Design the flat seal between a robot's elbow housing and the plastic hood over its motors.

The housing's face is bounded by a belt drawn anticlockwise round five circles: (-150, -74) radius 60, (50, -36) radius 100, (78, 36) radius 72, (-20, -90) radius 200 and (-170, 24) radius 60. Only the part behind x = -93 is sealed here. At that line an upright wall begins, which has a seal of its own.

The hood's rim is 3 mm wide and flush with the outline. Four M5 screws hold it at (-72, 94), (119, 85), (142, -22) and (22, -128). Round each, the hood's underside is solid to a radius of 9.5, with a foot 14 mm in diameter that sets a gap of 2 mm.

Coolant splashes the joint (IP54), and the hood comes off for service. One for each of 1,500 robots a year.

The screws stand so near the edge that a plain strip would run into their feet. Water can also creep in along a screw. So the strip passes inside each foot and leaves the screw on the wet side.

Along the rim it is 7 mm wide and starts 0.5 mm inside the outline. At each screw it bulges inward round the foot as a band 6 mm wide, from radius 7 to 13, and the hood presses on the inner 2.5 mm of it.

Both ends are cut straight at x = -93 and butt against the upright wall, where the other seal carries on. At the upper end that seal has a thin hold: as drawn it stops at y = 96, and the hood's end face, at x = -89, begins there only at y = 96.8. The seal's free foam is 6 mm thick and reaches x = -87, where the slanting wall round the screw's recess has come down to y = 94.9, so the hood bears on its top 1.1 mm alone. Stuck on 1.5 mm too low, it would leave coolant a slit. So before the two are made, the other seal's designer must raise its upper edge by 3 mm where it meets this one, to y = 99, and slope it back to y = 96 at its rounded corner, as the housing and the hood lean inward. The hood then bears on 4.1 mm. This strip reaches y = 99.2 there, so the raised edge ends on foam.

Closed-cell foam, 3 mm thick, is squeezed to the 2 mm gap. That evens out a moulded rim and takes up no coolant. A steel-rule die cuts the whole shape at one stroke, so the bulges add no work. Its adhesive back keeps it on the housing.

The model, in FreeCAD:

```python
"""Elbow cover gasket."""

import math

import FreeCAD as App
import Part
from FreeCAD import Vector


def polar(radius, angle, about=(0, 0)):
    return Vector(about[0] + radius * math.cos(math.radians(angle)), about[1] + radius * math.sin(math.radians(angle)), 0)


def heading(a, b):
    return math.degrees(math.atan2(b[1] - a[1], b[0] - a[0]))


def grown(circles, by):
    return [(x, y, r + by) for x, y, r in circles]


def outline(circles):
    """The face inside a line of tangents and arcs drawn round the circles."""
    following = circles[1:] + circles[:1]
    normals = [heading(a, b) - math.degrees(math.acos((a[2] - b[2]) / math.dist(a[:2], b[:2]))) for a, b in zip(circles, following)]
    edges = []
    for k, (a, b) in enumerate(zip(circles, following)):
        sweep = (normals[k] - normals[k - 1]) % 360
        edges.append(Part.Arc(*(polar(a[2], normals[k - 1] + sweep * t, a) for t in (0, 0.5, 1))).toShape())
        edges.append(Part.LineSegment(polar(a[2], normals[k], a), polar(b[2], normals[k], b)).toShape())
    return Part.Face(Part.Wire(edges))


GASKET = 2
FOAM = 1.5
ROLL_WALL = -93
SKIN = [(-150, -74, 60), (50, -36, 100), (78, 36, 72), (-20, -90, 200), (-170, 24, 60)]
SKIN_BOLTS = [(-72, 94), (119, 85), (142, -22), (22, -128)]


def block(circles, start, end):
    face = outline(circles)
    face.translate(Vector(0, 0, start))
    return face.extrude(Vector(0, 0, end - start))


def keep_between(shape, low, high):
    """Trims the part that is being built to low < x < high."""
    return shape.common(Part.makeBox(high - low, 2000, 2000, Vector(low, -1000, -1000)))


def foam_frame(circles, gap, width=7):
    """A gasket inside an outline, as thick as it is cut."""
    return block(circles, 0, FOAM * gap).cut(block(grown(circles, -width), 0, FOAM * gap))


ELBOW_COVER_FOOT = 14

gasket = foam_frame(grown(SKIN, -0.5), GASKET)
gasket = gasket.multiFuse([Part.makeCylinder(13, FOAM * GASKET, Vector(x, y, 0)) for x, y in SKIN_BOLTS]).removeSplitter()
for x, y in SKIN_BOLTS:  # it passes inside the cover's feet
    gasket = gasket.cut(block([(k * x, k * y, ELBOW_COVER_FOOT / 2) for k in (1, 1.3)], 0, FOAM * GASKET))
gasket = gasket.common(block(grown(SKIN, -0.5), 0, FOAM * GASKET))
gasket = keep_between(gasket, ROLL_WALL, 300)

result = gasket.removeSplitter()
Part.show(result)
```
